This part is the side wall of a busbar fitting's 630 A leg. One stands on each side of the packed bars, and I want a single part for both: 800 a year.

Measure x inward from the housing's end, y outward from the bars' face, z up from the base. The bars press on the wall at y = 0; a short circuit pushes it outward with 1.6 MPa. Flat covers lie at z = 0 and z = 70. Each has a tongue 2.5 wide and 2.5 high, centred at y = 5, which needs 0.75 of paste on both sides. The covers' lips begin at y = 47. Both covers have 5 mm rivet holes at x = 37 and 107, y = 18, and the lower one has a 6.6 mm bolt hole at x = 83, y = 18.

An end plate closes x = 0, over a sponge gasket squeezed to 4 mm. Hanger washers of 20 mm lie on the covers at x = 62, y = 35. At the inner end the next wall's web ends at x = 134, and a folded plate covers the joint from x = 126.5 on, outside y = 8. Leave 1.5 mm for sealant at the butt.

A wall that is held only at its top and bottom edges bends as a strip: 1.6 × 70²/8 = 980 N·mm per mm. An 8 mm web brings that to 92 MPa, against 170 for 6063-T6; 6 mm would give 163.

The section is a channel, 70 high and 30 deep, with 4 mm flanges to fix to the covers. Grooves 4 wide and 3 deep take the tongues and their paste. The shape is constant, so it is extruded and sawn to 128.5 mm, from x = 4 to 132.5.

Three cuts follow. Both flanges are scalloped 6 deep at the hanger washers, so that these lie flat. The last 7.5 mm at the inner end loses its flanges, and the web alone runs on behind the folded plate. Each flange has two 5 mm rivet holes and one 6.6 mm bolt hole. Top and bottom are alike, so the same part turned over serves the other side.

CAD program (CadQuery, mm):

```python
"""Tap channel: x = 0 is its outer end, at the brief's x = 4, and z = 0 is its half height, at the brief's z = 35."""

import cadquery as cq

TAP_LEG = 265
BOX = 140  # from the middle of the fitting, at the brief's x = 265, to the inner end of the flanges
POLES = ("PE", "L1", "L2", "L3", "N")
LIVE = POLES[1:]
BAR_T, PE_T = 4, 2
TAP_BAR_H = 60
EPOXY, TAPE_T, TAPE_LAYERS = 0.25, 0.125, 2  # a seamless coat on each welded conductor, and layers of half-lapped tape over it
FILM = EPOXY + TAPE_LAYERS * 2 * TAPE_T
STACK_PITCH = BAR_T + 2 * FILM
STACK = PE_T + len(LIVE) * STACK_PITCH
EDGE = 5  # from the live copper to the covers
TONGUE_W, TONGUE_H, TONGUE_R = 2.5, 2.5, 0.5  # two tongues lock into the side walls, and take their thrust in a short circuit
TONGUE_OUT = 5  # from the stack
DRAIN_BACK = 62
TAP_SIDE_H = TAP_BAR_H + 2 * EDGE
FLANGE, FLANGE_T = 30, 4
WEB_T, WEB_R = 8, 3  # the webs hold the stack together in a short circuit, and bow too little to pry at flanges and rivets
BEDDING_T = 0.75  # beside each tongue, for the scatter of the stack and the welded covers; epoxy paste fills it
GROOVE_W, GROOVE_DEPTH = TONGUE_W + 2 * BEDDING_T, TONGUE_H + TONGUE_R
SCALLOP_L, SCALLOP_R, SCALLOP_DEPTH = 22, 10, 6  # the flanges clear the hanger washers
RISER_GAP = 1.5  # from the inner end of the flanges to the folded plate
BOX_END = BOX - RISER_GAP
CLEAT_T = 3
END_SLOT = 4.5  # between the folded plate and the next wall's flange
BOX_WEB = BOX_END - CLEAT_T - END_SLOT  # where the next wall ends
BUTT_GAP = 1.5  # from there to the channel's web, which runs on behind the folded plate
NOSE = BOX_WEB + BUTT_GAP
NOSE_L = BOX - NOSE
RIVET_HOLE = 5
RIVET_LINE = 30
TAP_RIVETS = [(x, RIVET_LINE) for x in (-228, -158)]
TAP_BOLTS = [(-182, RIVET_LINE)]
GASKET_GAP = 4
TAP_WEB = TAP_LEG - GASKET_GAP  # where the channel ends
M6_CLEAR = 6.6


def on_channel(points):
    """Points of the plan, as (x, y) of the channel."""
    return [(x + TAP_WEB, y - STACK / 2) for x, y in points]


height = TAP_SIDE_H
length = TAP_WEB - NOSE

pocket = (
    cq.Workplane("XY", origin=(0, WEB_T, 0))
    .box(length, FLANGE, height - 2 * FLANGE_T, centered=(False, False, True))
    .edges("|X")
    .fillet(WEB_R)
)
grooves = (
    cq.Workplane("YZ", origin=(0, TONGUE_OUT, 0))
    .rarray(1, height, 1, 2)
    .rect(GROOVE_W, 2 * GROOVE_DEPTH)
    .extrude(length)
    .edges("|X")
    .fillet(TONGUE_R)
)
scallop = (
    cq.Workplane("XY", origin=(DRAIN_BACK - GASKET_GAP, FLANGE - SCALLOP_DEPTH + SCALLOP_R, 0))
    .slot2D(SCALLOP_L, 2 * SCALLOP_R)
    .extrude(height / 2, both=True)
)
nose = cq.Workplane("XY", origin=(length - NOSE_L, WEB_T, 0)).box(
    NOSE_L, FLANGE, height, centered=(False, False, True)
)

result = (
    cq.Workplane("XY")
    .box(length, FLANGE, height, centered=(False, False, True))
    .cut(pocket)
    .cut(grooves)
    .cut(scallop)
    .cut(nose)
)

# rivet and bolt holes, through both flanges
for points, diameter in ((TAP_RIVETS, RIVET_HOLE), (TAP_BOLTS, M6_CLEAR)):
    holes = (
        cq.Workplane("XY")
        .pushPoints(on_channel(points))
        .circle(diameter / 2)
        .extrude(height, both=True)
    )
    result = result.cut(holes)
```
